Design the die that shapes 25 mm tube in a manual bender. It stands still while a roller lays the tube round it. Datum: the post's axis, and the tube's axis as z = 0.

- Bends 180 degrees, centre-line radius 125 mm at most. The roller's groove can stand back to 128 mm from the post.
- Post: 27.9 mm from z = −26 to 13, then tapering to 23.9 mm at z = 21.
- Rests on a boss at z = −26. The lever's eye, 45 mm across, rests on the die at z = 21.
- Stop block on the base: flat radial face from 34 to 59 mm out, top at z = −18. It takes 415 N m.
- A 15 mm thick hook holds the tube's tail, its hole 46 mm outside its bolt (M14 x 65, 31 mm of it plain shank). It pulls outward with 20 kN.
- Lifted off by hand; 3,000 a year.

Only 180 degrees of groove are needed, so the die is half a disc. I cast it in ductile iron, with a 12 mm web and two 32 mm windows to save weight, and machine the working faces.

The groove floor lies at 97 mm, which gives a centre-line radius of 109.5 mm. The tube's outside is then at 122 mm, 6 mm short of the roller's outermost position. The groove is 26 mm wide and 15.5 mm deep, so it holds more than half the tube. Its exit is rounded for overbending.

The lug is faced level with the hub's foot and overlaps the stop block by 8 mm. At a mean radius of 46 mm it carries 9 kN.

The hook's bolt sits 64 mm from the axis, which puts the hook in line with the groove. A 14.2 mm hole, 18 mm deep, takes the bolt's plain shank, so that the thread is spared the shear. Behind it 32 mm of thread engage.

The model, in FreeCAD:

```python
"""Die."""

import FreeCAD as App
import Part
from FreeCAD import Vector
from math import cos, radians, sin, tan

TUBE_D = 25  # both grooves and the hook take round tube of 25 mm outside diameter (EN 10305)
GROOVE_R = TUBE_D / 2 + 0.5
GROOVE_Z = 64  # height of the tube's axis; die, lever and carriage have their origins at this height
DRAFT, STOCK = 1.5, 2.5  # sand castings: draft, and stock on faces that are machined
CAST_R, BLEND_R, EDGE_R = 3, 2, 1.5  # corners of the castings
PLAY = 0.1
BOSS_Z = 38
DIE_BORE = 28
DIE_R, BEND_R = 112.5, 97  # rim, and floor of the groove
RIM_H, RIM_R, WEB_T, WEB_R = 35, 98, 12, 85
HUB_D, HUB_Z, HUB_SEAM, EXIT_R = 51, BOSS_Z - GROOVE_Z, 0.5, 2  # the groove's exit is rounded for overbending
REST_D, EYE_Z = 40, 21  # the lever's eye rests on this collar of the hub and holds the die down
WINDOW_D, WINDOW_R, WINDOW_ANGLE = 32, 60, 33
LUG_W, LUG_R = 22, 59  # the lug is faced flush with the hub's foot
HOOK_BOLT_D = 14
HOOK_BOLT_Y = 64
HOOK_BOLT_PITCH = 2
SHANK_HOLE, SHANK_DEPTH = 14.2, 18  # the bolt's plain shank reaches into the die and takes the hook's pull
BOLT_BOSS_D, BOLT_BOSS_L, TAP_DEPTH, TAP_DRILL_DEPTH = 28, 75, 54, 58
FACE_FROM = HUB_D / 2 + 0.5  # the straight side is milled from here outward
SLOPE = tan(radians(DRAFT))

ORIGIN, X_AXIS, Y_AXIS, Z_AXIS = Vector(0, 0, 0), Vector(1, 0, 0), Vector(0, 1, 0), Vector(0, 0, 1)


def outline(corners):
    """A closed wire through corners (point, fillet radius); the first corner is sharp."""
    points = [point for point, _ in corners]
    edges = []
    last = points[0]
    for i in range(1, len(corners)):
        point, radius = corners[i]
        if radius == 0:
            edges.append(Part.LineSegment(last, point).toShape())
            last = point
            continue
        back = (points[i - 1] - point).normalize()
        ahead = (points[(i + 1) % len(points)] - point).normalize()
        half = back.getAngle(ahead) / 2
        start = point + back * (radius / tan(half))
        middle = point + (back + ahead).normalize() * (radius / sin(half) - radius)
        end = point + ahead * (radius / tan(half))
        edges.append(Part.LineSegment(last, start).toShape())
        edges.append(Part.Arc(start, middle, end).toShape())
        last = end
    edges.append(Part.LineSegment(last, points[0]).toShape())
    return Part.Wire(edges)


def turned(profile):
    """A solid of revolution about the z axis, from corners (r, z, fillet radius)."""
    wire = outline([(Vector(r, 0, z), fillet) for r, z, fillet in profile])
    return Part.Face(wire).revolve(ORIGIN, Z_AXIS, 360)


def drill(d, depth):
    """A drilled hole from z = 0 down, with its 140 degree point."""
    return turned([(0, 0, 0), (d / 2, 0, 0), (d / 2, -depth, 0), (0, -depth - d / 2 * tan(radians(20)), 0)])


def die_casting():
    """The die with its groove filled."""
    top, low, web, rest = RIM_H / 2, HUB_Z - STOCK, WEB_T / 2, EYE_Z + STOCK
    seam = HUB_D / 2 - web * SLOPE
    foot = [(0, low, 0), (HUB_D / 2 + low * SLOPE, low, 0)]
    head = [
        (HUB_D / 2 - HUB_SEAM - top * SLOPE, top, BLEND_R),
        (REST_D / 2, top, BLEND_R),
        (REST_D / 2 - (rest - top) * SLOPE, rest, 0),
        (0, rest, 0),
    ]
    rim = [
        (seam, -web, CAST_R),
        (WEB_R, -web, CAST_R),
        (RIM_R, -top, 0),
        (DIE_R - top * SLOPE, -top, EDGE_R),
        (DIE_R, 0, 0),
        (DIE_R - top * SLOPE, top, EDGE_R),
        (RIM_R, top, 0),
        (WEB_R, web, CAST_R),
        (seam - HUB_SEAM, web, CAST_R),
    ]
    hub = turned(foot + [(HUB_D / 2, 0, 0), (seam, web, 0), (seam - HUB_SEAM, web, 0)] + head)
    body = turned(foot + rim + head)

    # the lug that meets the stop block
    sections = []
    for z in (0, low):
        inset = -z * SLOPE
        w, r = LUG_W - inset, LUG_R - inset
        sections.append(outline([
            (Vector(-w, 0, z), 0),
            (Vector(-w, -r, z), CAST_R - inset),
            (Vector(w, -r, z), CAST_R - inset),
            (Vector(w, 0, z), 0),
        ]))
    lug = Part.makeLoft(sections, True, True)
    along_web = App.BoundBox(-LUG_W - 1, -LUG_R - 1, -web - CAST_R - 0.5, LUG_W + 1, -1, -web + 0.5)
    along_hub = App.BoundBox(-LUG_W - 1, -20, low - 1, LUG_W + 1, -1, -web + 0.5)
    body = body.fuse(lug).removeSplitter()
    body = body.makeFillet(
        BLEND_R,
        [e for e in body.Edges if along_web.isInside(e.BoundBox) or along_hub.isInside(e.BoundBox)],
    )

    # the boss for the hook's bolt runs into the rim
    boss_r = BOLT_BOSS_D / 2
    boss = Part.makeCylinder(boss_r, 2 * BOLT_BOSS_L, Vector(-BOLT_BOSS_L, HOOK_BOLT_Y, 0), X_AXIS)
    boss = boss.rotated(Vector(0, HOOK_BOLT_Y, 0), X_AXIS, 90)  # the cylinder's seam lies inside the web
    around_boss = App.BoundBox(
        -BOLT_BOSS_L, HOOK_BOLT_Y - boss_r, 0.5 - boss_r, BOLT_BOSS_L, HOOK_BOLT_Y + boss_r, boss_r - 0.5
    )
    body = body.fuse(boss).removeSplitter()
    body = body.makeFillet(BLEND_R, [e for e in body.Edges if around_boss.isInside(e.CenterOfMass)])

    # the straight side, drafted both ways
    side = Part.Face(Part.makePolygon([
        Vector(-STOCK, -DIE_R, 0),
        Vector(DIE_R * SLOPE - STOCK, -DIE_R, DIE_R),
        Vector(-DIE_R, -DIE_R, DIE_R),
        Vector(-DIE_R, -DIE_R, -DIE_R),
        Vector(DIE_R * SLOPE - STOCK, -DIE_R, -DIE_R),
        Vector(-STOCK, -DIE_R, 0),
    ])).extrude(Vector(0, 2 * DIE_R, 0))
    body = body.cut(side).fuse(hub).removeSplitter()

    window_r = WINDOW_D / 2
    for angle in (radians(-WINDOW_ANGLE), radians(WINDOW_ANGLE)):
        centre = Vector(WINDOW_R * cos(angle), WINDOW_R * sin(angle), 0)
        for direction in (Z_AXIS, -Z_AXIS):
            body = body.cut(
                Part.makeCone(window_r, window_r + web * tan(radians(2 * DRAFT)), web, centre, direction)
            )
    return body


# foot and collar are faced
p = die_casting().common(
    Part.makeBox(3 * DIE_R, 3 * DIE_R, EYE_Z - HUB_Z, Vector(-1.5 * DIE_R, -1.5 * DIE_R, HUB_Z))
)

groove_x = BEND_R + GROOVE_R
groove_floor = Part.Arc(
    Vector(groove_x, 0, GROOVE_R), Vector(BEND_R, 0, 0), Vector(groove_x, 0, -GROOVE_R)
).toShape()
groove_sides = Part.makePolygon([
    Vector(groove_x, 0, -GROOVE_R),
    Vector(groove_x + RIM_H, 0, -GROOVE_R),
    Vector(groove_x + RIM_H, 0, GROOVE_R),
    Vector(groove_x, 0, GROOVE_R),
])
groove = Part.Face(Part.Wire([groove_floor] + groove_sides.Edges)).revolve(ORIGIN, Z_AXIS, 360)
p = p.cut(groove)

# the hook's seat and the lug's face
for y in (FACE_FROM, -FACE_FROM - DIE_R):
    p = p.cut(Part.makeBox(2 * STOCK, DIE_R, DIE_R, Vector(-2 * STOCK, y, -DIE_R / 2)))

exit_box = App.BoundBox(-1, -DIE_R, -GROOVE_R - PLAY, 1, 1 - BEND_R, GROOVE_R + PLAY)
p = p.makeFillet(EXIT_R, [e for e in p.Edges if exit_box.isInside(e.CenterOfMass)])

p = p.cut(Part.makeCylinder(DIE_BORE / 2, EYE_Z - HUB_Z, Vector(0, 0, HUB_Z)))

bolt_hole = (
    Part.makeCylinder(HOOK_BOLT_D / 2, TAP_DEPTH, Vector(0, 0, -TAP_DEPTH))
    .fuse(drill(SHANK_HOLE, SHANK_DEPTH))
    .fuse(drill(HOOK_BOLT_D - HOOK_BOLT_PITCH, TAP_DRILL_DEPTH))
    .rotated(ORIGIN, Y_AXIS, -90)
    .translated(Vector(0, HOOK_BOLT_Y, 0))
)

result = p.cut(bolt_hole)
Part.show(result)
```
